Solder joints on a 24 V circuit board face the wall of an aluminium tube. This part must keep them apart. Datum: axis of the rear of two side screws, measured along the tube; mm.

- The gap between the board's back and the tube wall is 0.95. Clipped pins stand 0.5 out of the board.
- The switch pins lie between 10 and 72, and the board ends at 77.5.
- The channel in the tube is 8.4 wide, with rounded corners.
- M3.5 side screws cross the channel at 0 and 89.
- The part slides in from the tube's end by hand. It should need no fixing of its own.
- 20,000 a year.

At 24 V almost any film insulates, so the choice is about stiffness and room. Polyester film 0.25 mm thick is stiff enough to push along the channel. It leaves 0.95 − 0.5 − 0.25 = 0.2 mm over the pins.

The strip is 7.6 mm wide, which leaves 0.4 mm on each side in the channel. It is 84.4 mm long and runs from 2.3 to 86.7, past all the switch pins. Its ends stop about 0.5 mm short of the two side screws. Once these are in, the strip cannot wander off the joints, so it needs no glue.

The outline is a plain rectangle with 1 mm corners, cut with a steel-rule die.

The part in build123d (millimetres):

```python
"""Insulating strip. x runs along the tube, with the rear side screw's axis at x = 11.5; z = 0 lies on the tube's wall."""

from build123d import *

STRIP_T, STRIP_W, STRIP_Z = 0.25, 7.6, (13.8, 98.2)


def oblong(x0, x1, width, corner):
    with BuildSketch() as outline:
        with Locations(((x0 + x1) / 2, 0)):
            RectangleRounded(x1 - x0, width, corner)
    return outline.sketch


def prism(outline, start, end, draft=0, edge=0, mode=Mode.ADD):
    """Extrudes an outline from one z to another; it narrows by the draft, and its far edge may be rounded."""
    with BuildPart() as body:
        extrude(outline, abs(end - start), taper=draft)
        if edge:
            fillet(body.edges().group_by(Axis.Z)[-1], edge)
        if end < start:
            mirror(about=Plane.XY, mode=Mode.REPLACE)
    return add(Pos(Z=start) * body.part, mode=mode)


with BuildPart() as strip:
    prism(oblong(*STRIP_Z, STRIP_W, 1), 0, STRIP_T)

result = strip.part
```
